Three air units hang side by side under a conveyor table's edge, and they need something to hang on. The table's rail is a 40 mm slotted aluminium profile. Its side slot runs along the middle of that face and takes M6 nuts anywhere.

Seen from the rail's side, from left to right, come a regulator 28 mm wide, a valve block 72 mm wide and a dump valve 50 mm wide, whose silencer sticks out further to the right. Each has two M4 threads in its back, one above the other, 8 and 24 mm below its top and on its centre line. Their screws can only go in from behind, so they must stay clear of the rail.

Together the units weigh 0.8 kg, plus hoses. Leave a few millimetres between them. The air is dry, and we need 50 plates a year.

The screws come from behind, so the units have to hang below the rail. A flat plate does that without a bend. I laser cut it from 3 mm aluminium 5052-H32 and tumble it; in dry air it needs no coating.

The plate is 175 x 70 mm. Its upper edge lies 12 mm above the slot's line, within the rail's face. Two 6.6 mm holes on that line, 65 mm apart, take the M6 screws into the slot and keep the plate from turning.

The M4 holes are 4.5 mm, in rows 32 and 48 mm below the slot's line. The rail ends 20 mm below that line, so a screw head 7.6 mm across clears it by 8 mm. The units' tops come to 24 mm below the line, which leaves the M6 heads free in front.

Counted from the left end, the pairs of holes stand at 17, 70 and 150 mm. That leaves 3 mm between regulator and valve block, and 19 mm before the dump valve.

The model, in CadQuery:

```python
"""Valve plate. x = 0 is the rail's face and z = 0 the slot's line; y runs to the right, seen from the rail's side, and the plate's left end lies at y = 970."""

import cadquery as cq

CLEAR = {2: 2.4, 2.5: 2.9, 3: 3.4, 4: 4.5, 5: 5.5, 6: 6.6, 8: 9, 10: 11}
VALVE_YS = (1000, 1065)
AIR_UNITS, AIR_UNIT_ZS = {"Regulator": 987, "Valve block": 1040, "Dump valve": 1120}, (-32, -48)

y0, y1 = VALVE_YS[0] - 30, AIR_UNITS["Dump valve"] + 25
z0, z1 = -58, 12

plate = (
    cq.Workplane("YZ")
    .moveTo((y0 + y1) / 2, (z0 + z1) / 2)
    .rect(y1 - y0, z1 - z0)
    .extrude(-3)
    .edges("|X")
    .fillet(3)
)
plate = (
    plate.copyWorkplane(cq.Workplane("YZ"))
    .pushPoints([(y, 0) for y in VALVE_YS])
    .hole(CLEAR[6])
)
plate = (
    plate.copyWorkplane(cq.Workplane("YZ"))
    .pushPoints([(y, z) for y in AIR_UNITS.values() for z in AIR_UNIT_ZS])
    .hole(CLEAR[4])
)

result = plate
```
